- Holds together the rear end of a small push-in lamp holder: an insulating tube and an insulating disc.
- Measure from the face where tube and disc meet; plus is towards the tube.
- Tube: Ø13, with a flange Ø13.8 from 0 to +0.8, its upper edge rounded 0.3.
- Disc: Ø13.8 from 0 to −1.2, lower edge rounded 1.15. A Ø6.2 boss goes on down to −1.75, round a live Ø4 terminal.
- A spring inside pushes the two apart with 4.4 N. A tug on the lamp's wire adds up to 25 N.
- A clamp bracket passes 11 mm from the holder's axis.
- Dry, dusty, shaken, −20 to 70 °C.
- It is never opened again. 50,000 a year.

Since the joint is never opened, a thin cup rolled shut over the flange does it without screws or glue. I draw it in one step from 0.35 mm DC01 and nickel plate it, with a straight wall, and roll the rim over at assembly.

The inside is Ø13.8, to take both flanges. The floor lies against the disc at −1.2, and its outer corner of 1.5 gives an inside radius of 1.15, the same as the disc's edge. The rim rolls in to Ø13.1 at +0.8: just clear of the Ø13 tube, and following the flange's rounded edge. That grips 0.35 mm of the flange, which has to hold about 30 N.

The Ø6.4 hole lets the disc's boss through with 0.1 a side. The boss stands 0.2 beyond the cap's outer face, so it keeps the metal away from the live terminal. At Ø14.5 the cap stays well clear of the bracket.

The model, in CadQuery:

```python
"""Holder cap."""

import cadquery as cq

TUBE_D = 13
TUBE_FLANGE_T = 0.8
CAP_D, CAP_T, CAP_CORNER, CAP_HOLE = 14.5, 0.35, 1.5, 6.4
DISC_T = 1.2

outer_r = CAP_D / 2
lip_r = TUBE_D / 2 + 0.05
lip_corner = CAP_T + 0.3
bottom = -DISC_T - CAP_T
top = TUBE_FLANGE_T + CAP_T

shell = (
    cq.Workplane("XZ")
    # outside, from the hole up to the lip
    .moveTo(CAP_HOLE / 2, bottom)
    .lineTo(outer_r - CAP_CORNER, bottom)
    .tangentArcPoint((outer_r, bottom + CAP_CORNER), relative=False)
    .lineTo(outer_r, top - lip_corner)
    .tangentArcPoint((outer_r - lip_corner, top), relative=False)
    .lineTo(lip_r, top)
    # inside, from the lip back to the hole
    .lineTo(lip_r, top - CAP_T)
    .lineTo(outer_r - lip_corner, top - CAP_T)
    .tangentArcPoint((outer_r - CAP_T, top - lip_corner), relative=False)
    .lineTo(outer_r - CAP_T, bottom + CAP_CORNER)
    .tangentArcPoint((outer_r - CAP_CORNER, bottom + CAP_T), relative=False)
    .lineTo(CAP_HOLE / 2, bottom + CAP_T)
    .close()
    .revolve(360, (0, 0), (0, 1))
)

result = shell
```
